You are designing the upper face of one fork of a pallet truck, on which half of 3,000 kg rests. Measure from the heel end and the fork's centreline.

The fork is 173 wide and 1,220 long. Its load face is 87 above the floor, because pallets have an entry of 100. Two side bars, each 12.7 thick and flush with the fork's sides, support the face from below; their upper edges are 79.1 above the floor. At the heel it meets a thick cross beam.

Rollers and their arms move inside the fork between 659 and 914 from the heel. They are 126.2 wide over all and rise to 86 above the floor. Near the tip, 1,078 from the heel, a sensor bracket hangs from two M6 screws, 25 to each side. Pallets are often met slightly off line. 600 pieces a year.

Between the bars' edges and the load face there are 7.9 mm, so the part is a plate of 7.94 mm. S355 welds to bars and beam, and the three then bend as one section. It is laser-cut.

The rollers and arms rise to 86, well above the plate's underside, so it needs a window. I make it 130 wide, 1.9 clear of the moving parts on each side, and 280 long, from 646 to 926. The strips beside it are 21.5 wide and stand on the 12.7 bars, which keeps the section joined there. The corners have a radius of 10, to spare them a sharp notch.

The tip is a half circle of radius 86.5, which guides a pallet that is met off line. The upper outer edge is bevelled by 2.5 for the same reason. The two screws are countersunk, so nothing stands above the load face.

The model, in FreeCAD:

```python
"""Fork top."""

import FreeCAD as App
import Part
from FreeCAD import Vector

T8 = 7.94
EDGE_BREAK = 0.4                                        # chamfer on the cut edges that a hand meets, made before welding and coating
FORK_LENGTH = 1220
FORK_W = 173
FORK_BEVEL = 2.5
NOSE_Y = FORK_LENGTH - FORK_W / 2
WINDOW_W, WINDOW_Y, TIP_SCREWS = 130, (646, 926), (50, 1078)

# Plate with a round nose
right, left = FORK_W / 2, -FORK_W / 2
outline = Part.Wire([
    Part.LineSegment(Vector(left, 0, 0), Vector(right, 0, 0)).toShape(),
    Part.LineSegment(Vector(right, 0, 0), Vector(right, NOSE_Y, 0)).toShape(),
    Part.Arc(Vector(right, NOSE_Y, 0), Vector(0, FORK_LENGTH, 0), Vector(left, NOSE_Y, 0)).toShape(),
    Part.LineSegment(Vector(left, NOSE_Y, 0), Vector(left, 0, 0)).toShape(),
])
top = Part.Face(outline).extrude(Vector(0, 0, T8))

# Bevel along the top of the sides and nose, not across the heel
top = top.makeChamfer(FORK_BEVEL, [e for e in top.Edges
                                   if e.CenterOfMass.z > T8 - 0.01 and e.CenterOfMass.y > 1])

# Window with rounded corners, its edges broken on both faces
window = Part.makeBox(WINDOW_W, WINDOW_Y[1] - WINDOW_Y[0], T8, Vector(-WINDOW_W / 2, WINDOW_Y[0], 0))
window = window.makeFillet(10, [e for e in window.Edges if e.BoundBox.ZLength > 1])
top = top.cut(window)
top = top.makeChamfer(EDGE_BREAK, [e for e in top.Edges
                                   if e.BoundBox.ZLength < 0.01
                                   and abs(e.CenterOfMass.x) < WINDOW_W / 2 + 1
                                   and WINDOW_Y[0] - 1 < e.CenterOfMass.y < WINDOW_Y[1] + 1])

# Countersunk holes for the tip screws
hole_r, sink_r = 6.6 / 2, 13.6 / 2
sink_depth = sink_r - hole_r                            # 90 degree countersink
for x in (TIP_SCREWS[0] / 2, -TIP_SCREWS[0] / 2):
    top = top.cut(Part.makeCylinder(hole_r, T8, Vector(x, TIP_SCREWS[1], 0)))
    top = top.cut(Part.makeCone(hole_r, sink_r, sink_depth, Vector(x, TIP_SCREWS[1], T8 - sink_depth)))

result = top
Part.show(result)
```
